A delivery robot's lid arm and the actuator that pushes it hang between two mirrored brackets; this is the left one. Datum is the lid's hinge axis, in the arm's middle plane. The actuator's foot pin lies 31 mm forward and 240 mm below. Both pins are 8 mm shoulder screws with 50 mm between head and nut, across the pair. The bulkhead's front face is 43 mm behind the axis and takes M4 screws from its far side, 9 mm left, at 110 and 241 mm below. With the lid shut, the pin that joins arm and actuator, whose head is 13 mm across, must be fitted sideways 26.5 mm behind and 42 mm below. The bracket rises through a slot 53 mm wide, from 19 mm forward to 54 mm behind, in a sheet that lies 30 to 33 mm below. The actuator pushes 500 N, shared by the pair, in a damp space. 100 a year.

The thrust should not pass through the bulkhead. I put the hinge pin and the actuator's foot pin in one side plate, so the two forces balance within it. The M4 screws carry only their couple: the actuator's line passes 37 mm from the hinge with the lid shut, and up to 50 mm, the crank's length, as it opens. So 250 N gives at most 12.5 N m, or about 95 N over the screws' 131 mm.

It is an angle of 3 mm 5052-H32, laser-cut and bent once. The side plate's outer face is 25 mm left of the arm's plane, half of the pins' 50 mm. A web, 155 mm high, turns in against the bulkhead and holds two clinch nuts, so its screws go in from behind. The pin holes are reamed after bending, through both brackets at once in a jig, which keeps them in line with the other bracket's.

Above the foot pin the plate narrows to pass the slot. A 22 mm bite in its rear edge lets the crank pin and its head through, and leaves 31 mm of width. There 250 N gives about 3 MPa of tension and at most 7 of bending. At the pins it is 250/(8 × 3) = 10 MPa. Both are far below yield, so 3 mm is chosen for stiffness.

CAD program (FreeCAD, mm):

```python
"""Left drive bracket.

x runs aft, y to the right from the arm's middle plane, and z up. The lid's hinge axis, the brief's datum, lies at x = -134, z = 698.
"""

import math
import FreeCAD as App
import Part
from FreeCAD import Vector

UP = Vector(0, 0, 1)
FORE = Vector(-1, 0, 0)
RIGHT = Vector(0, 1, 0)
SIDES = (-1, 1)
CLINCH_HOLE = 5.4
SHEET = 3
PIN_D = 8
POST = 20
POSTS = [(x, s * y) for x, y in ((-78, 190), (272, 110)) for s in SIDES]
BULKHEAD_X = POSTS[0][0] - POST / 2 - SHEET
HINGE_X = -134
HINGE_Z = 698
CRANK = 50
CRANK_ANGLE = -58
CHANNEL_W = 50
CHANNEL_WEB_Z = (445, 600)
CHANNEL_SCREW_Y, CHANNEL_SCREW_Z = 9, (457, 588)
CRANK_PIN = (HINGE_X + CRANK * math.cos(math.radians(CRANK_ANGLE)), HINGE_Z + CRANK * math.sin(math.radians(CRANK_ANGLE)))
RAM_FOOT = (-165, 458)


def holes(d, depth, starts, along):
    return [Part.makeCylinder(d / 2, depth, Vector(*p), along) for p in starts]


def outline(plane, corners):
    """A polygon of corners u, v or u, v, radius."""
    points = [plane.multVec(Vector(c[0], c[1], 0)) for c in corners]
    ends, arcs = [], []
    for i, (p, c) in enumerate(zip(points, corners)):
        if len(c) < 3:
            ends.append((p, p))
            arcs.append(None)
            continue
        radius = c[2]
        a = (points[i - 1] - p).normalize()
        b = (points[(i + 1) % len(points)] - p).normalize()
        half = a.getAngle(b) / 2
        setback = radius / math.tan(half)
        start, end = p + a * setback, p + b * setback
        middle = p + (a + b).normalize() * (radius / math.sin(half) - radius)
        ends.append((start, end))
        arcs.append(Part.Arc(start, middle, end).toShape())
    edges = []
    for i, arc in enumerate(arcs):
        if arc:
            edges.append(arc)
        edges.append(Part.LineSegment(ends[i][1], ends[(i + 1) % len(ends)][0]).toShape())
    return Part.Face(Part.Wire(edges))


def make_left_drive_bracket():
    # The two brackets form a channel. Each holds both the hinge pin and the actuator's foot, so that the thrust stays within it.
    y, (low, high), (foot_x, foot_z) = CHANNEL_W / 2, CHANNEL_WEB_Z, RAM_FOOT
    tip, back, top = foot_x - 12, BULKHEAD_X - 3 * SHEET, HINGE_Z + 11
    wall = [(BULKHEAD_X + 1, low), (BULKHEAD_X + 1, high), (back, high, 2), (CRANK_PIN[0], CRANK_PIN[1]), (HINGE_X + 10, top, 8), (HINGE_X - 16, top, 10),
            (HINGE_X - 16, foot_z + 50, 20), (tip, foot_z + 12, 8), (tip, low, 10)]
    # The section of the sheet, bent at an inside radius of one thickness.
    section = [(tip - 1, -y), (BULKHEAD_X, -y, 2 * SHEET), (BULKHEAD_X, -1), (BULKHEAD_X - SHEET, -1),
               (BULKHEAD_X - SHEET, -y + SHEET, SHEET), (tip - 1, -y + SHEET)]
    folded = outline(App.Placement(Vector(0, 0, low), App.Rotation()), section).extrude(UP * (top - low + 1))
    side = App.Placement(Vector(0, -CHANNEL_W, 0), App.Rotation(Vector(1, 0, 0), 90))
    bracket = folded.common(outline(side, wall).extrude(RIGHT * CHANNEL_W))
    cuts = holes(22, CHANNEL_W, [(CRANK_PIN[0], -CHANNEL_W / 2, CRANK_PIN[1])], RIGHT)
    cuts += holes(PIN_D, CHANNEL_W, [(x, -CHANNEL_W / 2, z) for x, z in ((HINGE_X, HINGE_Z), RAM_FOOT)], RIGHT)
    cuts += holes(CLINCH_HOLE, SHEET, [(BULKHEAD_X, -CHANNEL_SCREW_Y, z) for z in CHANNEL_SCREW_Z], FORE)
    return bracket.cut(cuts)


result = make_left_drive_bracket()
Part.show(result)
```
